Here is the shaft that joins a gearhead to a 500 mm turntable disc. Datum: its lower end, z up.

The inner rings of two 6005 bearings (25 bore) sit at z 3 to 15 and z 36 to 48, with a loose sleeve between them. A DIN 471 circlip under the lower ring stops the shaft from lifting. A shaft seal for 30 mm runs at z 50 to 57. The fixed housing round it, 62 mm across, ends at z 58.

On top, at z 66, the disc's hub seats by the floor of a recess, 68 H7 and 4 deep, with six M5 screws on a 54 circle that reach 6 mm below that floor. The hub must run true, because jars step onto the disc's rim.

From below a 15 mm gearhead shaft enters up to z 28, with a 5 × 5 × 20 key from z 1 to z 21.

Up to 9 rpm, 20 N m at a stall, 56 N m of tilt from a leaning hand, and 500 N down. Splashes reach the top. 300 a year.

True running decides the form: shaft and hub flange are one piece, and bearing seats, flange rim and flange face are ground in one holding between centres. I use stainless 303, which cuts freely and stands splashes.

The seats are 25 k5, tight because a leaning hand's load runs round the inner rings as the shaft turns. Between them the shaft drops to 24.6 mm, so the upper ring is tight only on the two seats as it is pressed on. A 30 mm collar carries the seal, with a cone at its lower end to open the lip. Undercuts at both ends let the grinding wheel run out. The tilt is worst at the undercut by the upper bearing: 56 N m on a solid 24.6 mm gives 38 MPa.

The flange is 67.97 mm across for the recess and 6 mm thick, the full reach of the screws. Its underside is at z 60, 2 mm above the housing.

The socket is 15.02 mm and 30 deep. Its keyway is blind, so it runs out into a 6 mm cross hole where the slotting tool can clear its chip.

The model, in OpenSCAD:

```openscad
// Spindle.

$fn = 180;

BEARING_BORE = 25;
BEARING_W = 12;
BEARING_GAP = 21;
SEAL_BORE = 30;
EDGE = 0.5;
// k5 under the bearings, a lead at the tail, relieved between
SEAT_D = 25.006;
SLIP_D = 24.98;
WAIST_D = 24.6;
SPINDLE_TAIL = 3;
SPINDLE_COLLAR_H = 12;
// the collar's lower end, and the cone that opens the seal's lip
SPINDLE_SHOULDER_D = 28;
SEAL_LEAD_IN = 2;
GROOVE_W = 1.3;  // DIN 471 25 x 1.2
// the grinding wheel runs out at both ends of the collar
UNDERCUT_W = 2;
NECK_D = 29.6;
// DIN 332 A, for grinding between centres
CENTRE_HOLE = 2;
CENTRE_MOUTH = 4.25;
CENTRE_DEPTH = 4;
// bore for the gearhead shaft, run-out of its keyway
SOCKET_DEPTH = 30;
CHIP_HOLE = 6;
CHIP_HOLE_Z = 21.5;
GEAR_KEY = 5;
GEAR_KEY_HUB = 2.3;
// the spindle's flange, and its play in the hub's recess
DRIVER_D = 68;
DRIVER_T = 6;
DRIVER_PLAY = 0.03;
// M5
DRIVER_CIRCLE = 54;
DRIVER_SCREWS = 6;
GEAR_SHAFT_D = 15;
SOCKET_D = 15.02;  // F7, whose play takes up the gearhead shaft's run-out
CIRCLIP_GROOVE = 23.9;  // groove diameter
SPINDLE_COLLAR_Z = SPINDLE_TAIL + 2 * BEARING_W + BEARING_GAP;
DRIVER_Z = SPINDLE_COLLAR_Z + SPINDLE_COLLAR_H;
SEAL_LAND = [SPINDLE_COLLAR_Z + SEAL_LEAD_IN, DRIVER_Z - UNDERCUT_W];
SPINDLE_L = DRIVER_Z + DRIVER_T;

seat = SEAT_D / 2;
waist = WAIST_D / 2;
slip = SLIP_D / 2;
collar = SEAL_BORE / 2;
groove = CIRCLIP_GROOVE / 2;
bore = SOCKET_D / 2;
shoulder = SPINDLE_SHOULDER_D / 2;
lead_in = EDGE / tan(30);
neck = NECK_D / 2;
driver = (DRIVER_D - DRIVER_PLAY) / 2;
clip = SPINDLE_TAIL - GROOVE_W;
low = SPINDLE_TAIL + BEARING_W;
high = SPINDLE_COLLAR_Z - BEARING_W;
under = SPINDLE_COLLAR_Z - UNDERCUT_W;
eps = 0.01;

module section() {
    polygon([
        [bore, lead_in], [bore + EDGE, 0],
        [slip - EDGE / 2, 0], [slip, EDGE / 2],
        [slip, clip], [groove, clip], [groove, SPINDLE_TAIL], [seat, SPINDLE_TAIL],
        [seat, low], [waist, low + 1], [waist, high - 1], [seat, high],
        [seat, under], [waist, under], [waist, SPINDLE_COLLAR_Z],
        [shoulder, SPINDLE_COLLAR_Z], for (z = SEAL_LAND) [collar, z],
        [neck, SEAL_LAND[1]], [neck, DRIVER_Z],
        [driver - EDGE, DRIVER_Z], [driver, DRIVER_Z + EDGE],
        [driver, SPINDLE_L - EDGE], [driver - EDGE, SPINDLE_L],
        [0, SPINDLE_L], [0, SOCKET_DEPTH + 0.6 * bore], [bore, SOCKET_DEPTH],
    ]);
}

// 60 degree centre, its mouth at z = 0
module centre_hole() {
    sink = CENTRE_MOUTH / 2 / tan(30);
    translate([0, 0, -CENTRE_DEPTH])
        cylinder(h = CENTRE_DEPTH + eps, d = CENTRE_HOLE);
    translate([0, 0, -sink])
        cylinder(h = sink + eps, r1 = 0, r2 = (sink + eps) * tan(30));
}

module spindle() {
    difference() {
        rotate_extrude() section();

        translate([0, 0, SPINDLE_L]) centre_hole();

        // M5
        for (k = [0 : DRIVER_SCREWS - 1])
            rotate([0, 0, k * 360 / DRIVER_SCREWS])
                translate([DRIVER_CIRCLE / 2, 0, DRIVER_Z - eps])
                    cylinder(h = DRIVER_T + 2 * eps, d = 5);

        // the slotting tool runs out here
        translate([0, 0, CHIP_HOLE_Z])
            rotate([90, 0, 90])
                cylinder(h = BEARING_BORE, d = CHIP_HOLE);

        // keyway for the gearhead
        translate([0, -GEAR_KEY / 2, -eps])
            cube([GEAR_SHAFT_D / 2 + GEAR_KEY_HUB, GEAR_KEY, CHIP_HOLE_Z + eps]);
    }
}

spindle();
```
